Lower half of a toy truck's chassis. It carries the axles and a drive unit that slides in from behind. Datum: middle plane x 0, rear axis y 0, floor z 0; mm.

- Meets the upper half at z 24, the height of both axles. Four rings on that half, 5.5 in bore and 1.6 deep, slip over the screw bosses at (±16, 74.5) and (±16, 96) and line the halves up.
- Front axle: 4 diameter, y 81. Two bevel gears with 7.2 journals back onto the chassis 8 from the axle's middle, one behind, one to the right, with about 5 N.
- Rear hubs: 14.2 journals from x 26.8 to 35.5 each side, with a 16.6 × 1.4 flange at the inner end.
- Drive unit: 49 wide up to y 44.8, narrowing to a nose 44.8 wide from y 46.8 on; underside z 8.5, front at y 67. The lid below it is 39.4 wide. Its underside has a pocket, x ±5.3, y 47.5 to 51.15, to hold it by. A finger must free it.
- Steel screws 2.6 × 8 from above: (±16, 74.5), (±16, 96), (±29.6, 27.5).
- 100,000 a year.

Splitting the chassis at axle height makes every bearing an open half-round, so this half moulds in ABS without side cores. It is a tray with a 1.75 mm floor, open at the back.

Two arms reach back beside the drive unit and carry half of each rear hub's bearing, with a groove for its flange. The floor is cut away over 40.2 mm so that the unit's lid can pass. The strips left on either side carry the unit, and ramps lead its nose onto them.

A wall at y 67.2 stops the unit. Two more walls back the bevel gears.

The latch is a tongue cut from the floor, 10 mm wide and 1.5 thick. Its barb stands 1.15 mm into the pocket, about 15 mm from the root, so it strains by 1.5 × 1.5 × 1.15 / 15², a little over 1 %. The tip dips for a fingernail.

CAD program (CadQuery, mm):

```python
"""Chassis base."""

import math

import cadquery as cq

DRAFT, FINE = 1, 0.5  # degrees, on walls and on ribs and bores
THIN = 1.6
RIB = 1.4
PLAY = 0.2
TAP_L = 8
PILOT = 2.1
TAP_HOLE = 2.9
BOSS_D = 5.4
WHEEL_D, TYRE_W, TRACK, WHEELBASE = 48, 21, 76, 81
AXLE_Z = WHEEL_D / 2
DISH_DEPTH = 4
SOCKET_L = 7
AXLE_D = 4
STUB_D = 14.2
STUB_FLANGE = (16.6, 1.4)
STUB_L = 16.1
SEAT = TYRE_W / 2 - DISH_DEPTH
SLEEVE_X = TRACK / 2 + SEAT - THIN
BOX_X = 24.5
BOX_Y = (-27.3, 67)
BOX_Z = (8.5, 44)
NOSE_Y = 46.8
LID_X = 19.7
BEVEL_D = 13
BEVEL_Z = (-4.4, -6.9, -8)
JOURNAL_D = 7.2
BEVEL_HUB = 3
CHASSIS_Y = (47, 117)
CHASSIS_Z = (6.6, 46)
PLATFORM_Y = -22
CHASSIS_ROOM = (BOX_Z[0] - 0.15, BOX_Z[1] + 0.15)
FORK_X, FORK_Y, HOUSING_D = 26.6, -10, 19.4  # two arms beside the module carry the rear wheels
FORK_HEEL = [(FORK_Y - 1, 21.2), (-5, 14), (5, 14), (12, CHASSIS_Z[0])]
LUG_SCREW = (29.6, 27.5)
BULKHEAD_YS = (BOX_Y[1] + PLAY, WHEELBASE + BEVEL_Z[2] - THIN)
CHASSIS_SCREWS = [(x, y) for x in (-16, 16) for y in (74.5, 96)]
LATCH_X, LATCH_Y, LATCH_BARB, LATCH_TIP, LATCH_T = 5, 51, 1.3, 44.5, 1.5


def both(body):
    return body.mirror("YZ", union=True)


def block(xs, ys, zs, taper=FINE):
    """A drafted box; one number for xs or ys is a half width."""
    (x0, x1), (y0, y1) = (v if isinstance(v, tuple) else (-v, v) for v in (xs, ys))
    return (
        cq.Workplane("XY", origin=((x0 + x1) / 2, (y0 + y1) / 2, zs[0]))
        .rect(x1 - x0, y1 - y0)
        .extrude(zs[1] - zs[0], taper=taper)
    )


def post(d, span, at):
    """A drafted upright pin; it narrows towards the span's end."""
    height = abs(span[1] - span[0])
    tip = d / 2 - height * math.tan(math.radians(FINE))
    up = 1 if span[1] > span[0] else -1
    return cq.Workplane(obj=cq.Solid.makeCone(d / 2, tip, height, cq.Vector(*at, span[0]), cq.Vector(0, 0, up)))


def shaft(d, span, y=0):
    """A cylinder along x at the axles' height."""
    return cq.Workplane("YZ", origin=(span[0], y, AXLE_Z)).circle(d / 2).extrude(span[1] - span[0])


def profile(points, half_width):
    """A side view, of (y, z) points, extruded to both sides."""
    return cq.Workplane("YZ").polyline(points).close().extrude(half_width, both=True)


def chassis_body(rear, end, inset=0):
    """The chassis plan from the axles' height to end: the wide fork and the narrower front."""
    back, depth = rear + inset, end - AXLE_Z
    x, y = FORK_X - inset, NOSE_Y - 0.9 - inset * math.tan(math.radians(22.5))
    fork = (
        cq.Workplane("XY", origin=(0, 0, AXLE_Z))
        .polyline([(x, back), (x, y), (x - 6, y + 6), (6 - x, y + 6), (-x, y), (-x, back)])
        .close()
        .extrude(depth, taper=DRAFT)
    )
    x, y, r = BOX_X - inset, CHASSIS_Y[1] - inset, 5 - inset
    front = (
        cq.Workplane("XY", origin=(0, 0, AXLE_Z))
        .moveTo(-x, back)
        .lineTo(-x, y - r)
        .tangentArcPoint((r, r))
        .lineTo(x - r, y)
        .tangentArcPoint((r, -r))
        .lineTo(x, back)
        .close()
        .extrude(depth, taper=DRAFT)
    )
    return fork.union(front)


def chassis_room(inner):
    return chassis_body(PLATFORM_Y - 5, inner, THIN + 0.1)


def stub_bearings(end):
    """Half of each rear hub's bearing and of the groove for its flange."""
    (flange_d, flange_t), back = STUB_FLANGE, SLEEVE_X - STUB_L
    room = shaft(STUB_D + PLAY, (0, SLEEVE_X)).union(shaft(flange_d + 2 * PLAY, (0, back + flange_t + PLAY)))
    return both(room.intersect(block((back - 0.3, SLEEVE_X), HOUSING_D, (AXLE_Z, end))))


def fork_lugs(end):
    x, y = LUG_SCREW
    x0, x1 = FORK_X - 1, x + BOSS_D / 2
    plan = cq.Sketch().rect(x1 - x0, BOSS_D + PLAY).vertices().fillet(0.5)
    return both(
        cq.Workplane("XY", origin=((x0 + x1) / 2, y, AXLE_Z))
        .placeSketch(plan)
        .extrude(end - AXLE_Z, taper=FINE)
    )


def chassis_shell(end, inner):
    """A tray from the axles' height to end, open at the back for the module; a wall takes each bevel gear's thrust."""
    root, thrust = (end + inner) / 2, -BEVEL_Z[2]
    shell = chassis_body(FORK_Y, end).cut(chassis_room(inner))
    for half, y in zip((BOX_X - 1, thrust + 1), BULKHEAD_YS):
        shell = shell.union(block(half, (y, y + THIN), (root, AXLE_Z)))
    shell = shell.union(block((thrust, thrust + THIN), (BULKHEAD_YS[1], WHEELBASE + BEVEL_D / 2), (root, AXLE_Z)))
    journal = (
        cq.Workplane("XZ", origin=(0, BOX_Y[1], AXLE_Z))
        .circle((JOURNAL_D + PLAY) / 2)
        .extrude(BOX_Y[1] - WHEELBASE)
    )
    shell = shell.cut(journal).cut(shaft(JOURNAL_D + PLAY, (0, thrust + BEVEL_HUB), WHEELBASE))
    shell = shell.cut(shaft(AXLE_D + PLAY, (-30, 30), WHEELBASE))
    housing = shaft(HOUSING_D, (FORK_X - 1, SLEEVE_X)).intersect(
        block(SLEEVE_X - SOCKET_L - 2 * PLAY, HOUSING_D, (AXLE_Z, end))
    )
    return shell.union(both(housing)).cut(stub_bearings(end))


def runner_ramps():
    """They lead the module's nose onto the two strips of floor that carry it."""
    (y, foot), floor = FORK_HEEL[-1], CHASSIS_ROOM[0]
    return profile([(y - 2, foot + 0.4), (y + 4, floor), (y - 2, floor)], 30).intersect(chassis_room(foot))


foot, floor = CHASSIS_Z[0], CHASSIS_ROOM[0]
shell = chassis_shell(foot, floor)
shell = shell.cut(profile([*FORK_HEEL, (FORK_Y - 1, foot)], 30)).cut(runner_ramps())
shell = shell.cut(block(LID_X + 2 * PLAY, (FORK_Y, CHASSIS_Y[0]), (foot, floor), taper=0))
shell = shell.union(fork_lugs(AXLE_Z - TAP_L - 0.5))
shell = shell.cut(both(post(PILOT, (AXLE_Z, AXLE_Z - TAP_L + 0.8), LUG_SCREW)))

shell = shell.cut(block(LATCH_X + 1.2, (LATCH_TIP, BOX_Y[1] - 1), (foot, floor), taper=0))
arm, barb = foot + LATCH_T, floor + LATCH_BARB
tab = [(LATCH_TIP, arm - 1.6), (LATCH_TIP, foot - 1.6)]  # it dips, for a fingernail
latch = [(BOX_Y[1], foot), (BOX_Y[1], arm), (LATCH_Y, arm), (LATCH_Y, barb), (LATCH_Y - 0.8, barb), (LATCH_Y - 3.6, arm), *tab, (LATCH_Y - 3.6, foot)]
shell = shell.union(profile(latch, LATCH_X))

# Tall bosses for the steel screws, cored out from both ends.
for at in CHASSIS_SCREWS:
    shell = (
        shell.union(post(BOSS_D + PLAY, (floor - 1, AXLE_Z), at))
        .cut(post(PILOT, (AXLE_Z, AXLE_Z - TAP_L), at))
        .cut(post(TAP_HOLE, (foot, AXLE_Z - TAP_L - RIB), at))
    )

result = shell
```
